An ultrasonic head hangs beside a stand's upright, and users often lift it out to work by hand. This part carries the head.

- The head is a Ø31.75 mm tube of 0.25 kg. It may rest on its lower end face, a ring of 24.6 mm bore. Vibrating parts up to Ø15.9 mm pass down through that ring and must not be touched in use.
- A thumb switch begins 65 mm above that face and stays free.
- The probe's tip, 190 mm below the face, works in a vial, through a neck 17.5 mm wide.
- The head comes out and returns to the same height with nothing loosened.
- The steel upright is Ø12.7 mm, parallel to the head, 65 mm between axes.
- Height is set by a bought hand knob with an M6 screw, 15 mm long, tightened to 1 N m.
- It is splashed and wiped.
- 1,500 a year; tooling of its own is allowed.

A split clamp round the head would lose the height at each removal. Here the head drops 54.5 mm into an unslit cup and rests on a lip with a 26 mm opening, well clear of the vibrating parts. A lead-in at the top guides it.

The part is moulded in glass-filled nylon, with walls of about 3 to 4 mm round the cup. Draft would narrow the cup by 1.1 mm towards its floor, so cup and rod bore are cut true afterwards, to 32 and 13 mm. The lead-in leaves 51.9 mm of the cup to guide the head, whose 0.25 mm of play lets the tip stray 0.25 / 2 + 0.25 × 190 / 51.9 = 1.0 mm from the cup's axis, harmless in the vial's neck.

The knob acts on the upright alone: 1 N m / (0.2 × 6 mm) = 830 N, which at a friction of 0.15 on two sides holds 250 N. A hole of 8 × 9.5 mm in the side boss takes a brass insert; the nylon round it sees 830 / (π × 8 × 9.5) = 3.5 MPa. The boss is short enough to leave 2 mm under the tightened knob.

CAD program (build123d, mm):

```python
"""Holder. The converter (the head) rests on the cup's lip; the knob's screw clamps the rod (the upright) alone.

z runs up from the holder's underside, on the head's axis; the head's lower end face lies at z = 2.5.
"""

from functools import cache
from math import radians, tan
from build123d import *

DRAFT = tan(radians(0.6))
ROD_Y = 65
HOLDER_H = 57
SLEEVE_D = 40
ROD_SLEEVE_D = 20
HOLDER_DRAFT = 1
WEB_T, CUP_D, LIP_D, LIP_H, LEAD_IN = 4.4, 32, 26, 2.5, 1.5  # the converter drops into a cup
ROD_BORE, ROD_CORE, ROD_MOUTH = 13, 12.4, 15
CLAMP_BOSS_D, CLAMP_BOSS_X, CLAMP_INSERT_D, CLAMP_INSERT_L, M6_CLEAR = 16, -19, 8, 9.5, 6.6  # seat for an M6 heat-set insert
UP, DOWN = (Align.CENTER, Align.CENTER, Align.MIN), (Align.CENTER, Align.CENTER, Align.MAX)


def turned(*points):
    """A solid of revolution about z, from (diameter, z) corners."""
    with BuildPart() as part:
        with BuildSketch(Plane.XZ):
            Polygon(*[(d / 2, z) for d, z in points], align=None)
        revolve(axis=Axis.Z)
    return part.part


@cache
def holder_body():
    """Two sleeves and the web between them, solid, narrowing downward."""
    lean, low = HOLDER_H * tan(radians(HOLDER_DRAFT)), WEB_T / 2 - HOLDER_H * DRAFT
    with BuildPart() as part:
        for y, d in ((0, SLEEVE_D), (ROD_Y, ROD_SLEEVE_D)):
            with Locations((0, y)):
                Cone(d / 2 - lean, d / 2, HOLDER_H, align=UP)
        with BuildSketch(Plane.XZ):
            Polygon((-low, 0), (low, 0), (WEB_T / 2, HOLDER_H), (-WEB_T / 2, HOLDER_H), align=None)
        extrude(amount=-ROD_Y)
        fillet([e for e in part.edges() if e.length > HOLDER_H and e.geom_type not in (GeomType.CIRCLE, GeomType.LINE)], 2)
    return part.part


def drafted(y, d, floor):
    """A bore as it is moulded, d across at the top."""
    return Pos(0, y) * turned((0, floor), (d - 2 * (HOLDER_H - floor) * DRAFT, floor), (d, HOLDER_H), (0, HOLDER_H))


def rod_mouth():
    """The lead-in under the rod's bore."""
    return Pos(0, ROD_Y) * Cone(ROD_MOUTH / 2, ROD_MOUTH / 2 - 2, 2, align=UP)


CLAMP_AXIS = Plane.YZ.shift_origin((0, ROD_Y, HOLDER_H / 2))
bored = True

with BuildPart() as part:
    add(holder_body())
    with BuildSketch(CLAMP_AXIS.offset(CLAMP_BOSS_X)):
        Circle(CLAMP_BOSS_D / 2)
    extrude(amount=-CLAMP_BOSS_X, taper=-1)
    for y, d, core, floor in ((0, CUP_D, CUP_D, LIP_H), (ROD_Y, ROD_BORE, ROD_CORE, 0)):
        add(drafted(y, core, floor), mode=Mode.SUBTRACT)
        if bored:
            with Locations((0, y, floor)):
                Cylinder(d / 2, HOLDER_H, align=UP, mode=Mode.SUBTRACT)
    with Locations((0, 0, HOLDER_H)):
        Cone(CUP_D / 2 - LEAD_IN, CUP_D / 2 + LEAD_IN, 2 * LEAD_IN / tan(radians(30)), align=DOWN, mode=Mode.SUBTRACT)
    add(rod_mouth(), mode=Mode.SUBTRACT)
    Cylinder(LIP_D / 2, LIP_H, align=UP, mode=Mode.SUBTRACT)
    for d, deep in ((M6_CLEAR, -CLAMP_BOSS_X), (CLAMP_INSERT_D, CLAMP_INSERT_L)):
        with BuildSketch(CLAMP_AXIS.offset(CLAMP_BOSS_X)):
            Circle(d / 2)
        extrude(amount=deep, mode=Mode.SUBTRACT)

result = part.part
```
